- Fixed axle for an idler roller that presses on the moving quill of a measuring machine.
- The roller is bought: 22 mm across, 10 mm wide, with a ball bearing inside. Its inner ring has an 8 mm bore and is 13 mm across outside.
- It runs with its near side 2 mm from the face of a lever, which has an M5 thread for the axle's screw.
- A spring presses the roller on the quill with 275 N.
- The roller's outer ring must turn freely, and the axle must not work loose as the quill runs up and down.
- 150 a year.

The roller's middle is 7 mm from the lever, so 275 N bends the axle's foot with 1.9 N m. The foot is a collar 10.4 mm across and 2 mm long, with a 5.3 mm bore for the screw. Its modulus of 103 mm³ keeps the stress there at 19 MPa. The thinner seat is stressed more: where it leaves the collar, 5 mm from the roller's middle, 1.4 N m on 41 mm³ gives 34 MPa, which is still little for steel. The collar also sets the roller's distance, and being narrower than the 13 mm inner ring, it touches nothing that turns.

The seat beyond it is 10 mm long, as wide as the roller, and ground to 8.004 mm for a light press fit. The screw's head closes on its end and draws the whole axle against the lever.

With an 8 mm seat over a 5.3 mm bore, only 1.35 mm of wall is left under the bearing, so the sleeve is 42CrMo4, turned in two chuckings and blackened.

The part in OpenSCAD (millimetres):

```openscad
// Roller sleeve.

$fn = 96;

SLEEVE_BORE = 5.3;
AXLE_D = 8.004;
TYRE_W = 10;
ROLLER_GAP = 2;

stock = 0;
collar_d = 10.4;
collar = ROLLER_GAP;
d = AXLE_D + 2 * stock;
length = TYRE_W;
chamfer = 0.3;

// A profile of (radius, z) revolved about z.
module turned(points) {
    rotate_extrude() polygon(points);
}

turned([
    [SLEEVE_BORE / 2, 0],
    [collar_d / 2, 0],
    [collar_d / 2, collar],
    [d / 2, collar],
    [d / 2, collar + length - chamfer],
    [d / 2 - chamfer, collar + length],
    [SLEEVE_BORE / 2, collar + length]
]);
```
